Each cutting head of a robot mower hangs on two equal links, one 38 mm above the other, so that it rises and falls without tilting. Design the link.

- Pivots: 10 mm steel shafts, 100 mm apart, running across between cheeks that are 56 mm apart inside. Both ends are alike.
- Motion: from 24 degrees below level to 6 degrees above, all day, without grease, in dust and wet clippings.
- A coil spring 12 mm across runs diagonally from the middle of one upper shaft to the middle of the opposite lower one, so it passes through the plane of both links.
- Load: when the head strikes a root, up to 400 N along the link, pull or push. The link must also keep the head from twisting sideways.

Annual quantity is 2,400.

The spring needs the middle and the shafts need wide bearings, which leads to an H: two arms, a bridge between them, and an eye at each of the four corners.

I mould it in glass-filled nylon, which runs dry on steel, so no bushes are needed. The H is 55.4 mm wide, leaving 0.6 mm of side play between the cheeks. Each eye is 17.7 mm wide with a 10.2 mm hole. At 400 N the pressure is 400 / (2 × 17.7 × 10) = 1.1 MPa.

The slots at both ends are 20 mm wide, so the 12 mm spring passes freely. It comes nearest to the bridges with the head at its lowest, and still clears them by about 0.8 mm. The 16 mm bridge ties the arms together against twisting.

Arms are 11 mm deep and pocketed from both faces, which leaves a 3 mm web and 2.5 mm side walls. Such even walls cool without sinks, and two arms still have about 186 mm², or 2 MPa at full load. The mould parts at mid-thickness, and slides form the eyes.

CAD program (CadQuery, mm):

```python
"""Stay. An H with an eye at each corner; the spring passes through its open ends."""

import cadquery as cq

STAY_L, STAY_W, STAY_EYE, STAY_SLOT, STAY_BRIDGE, PIVOT_D = 100, 55.4, 17, 20, 16, 10
PIVOT_EYE = PIVOT_D + 0.2

eye, arm = STAY_EYE / 2, (STAY_W - STAY_SLOT) / 2
middle = (STAY_L / 2, 0, 0)
pivots = [(0, 0), (STAY_L, 0)]

outline = (
    cq.Sketch()
    .rect(STAY_L + 3 * eye, STAY_W)
    .push([(side * (STAY_L + STAY_BRIDGE) / 2, 0) for side in (-1, 1)])
    .rect(STAY_L, STAY_SLOT, mode="s")
    .reset()
    .vertices("not (<X or >X)")
    .fillet(3)
    .reset()
)
profile = (
    cq.Workplane("XZ")
    .pushPoints(pivots)
    .circle(eye)
    .extrude(STAY_W, both=True)
    .union(cq.Workplane("XY", origin=middle).box(STAY_L, 2 * STAY_W, 11))
)
part = (
    cq.Workplane("XY", origin=middle)
    .placeSketch(outline)
    .extrude(eye + 1, both=True, taper=0.6)
    .intersect(profile)
)

pockets = (
    cq.Sketch()
    .push([(0, side * (STAY_SLOT + arm) / 2) for side in (-1, 1)])
    .rect(STAY_L - STAY_EYE - 1, arm - 5)
    .reset()
    .vertices()
    .fillet(2)
    .reset()
    .rect(STAY_BRIDGE - 5, STAY_W / 2)
    .clean()
)
pocket = (
    cq.Workplane("XY", origin=(STAY_L / 2, 0, 1.5))
    .placeSketch(pockets)
    .extrude(6, taper=-1)
)
part = part.cut(pocket).cut(pocket.mirror("XY"))

bores = cq.Workplane("XZ").pushPoints(pivots).circle(PIVOT_EYE / 2).extrude(STAY_W, both=True)
result = part.cut(bores)
```
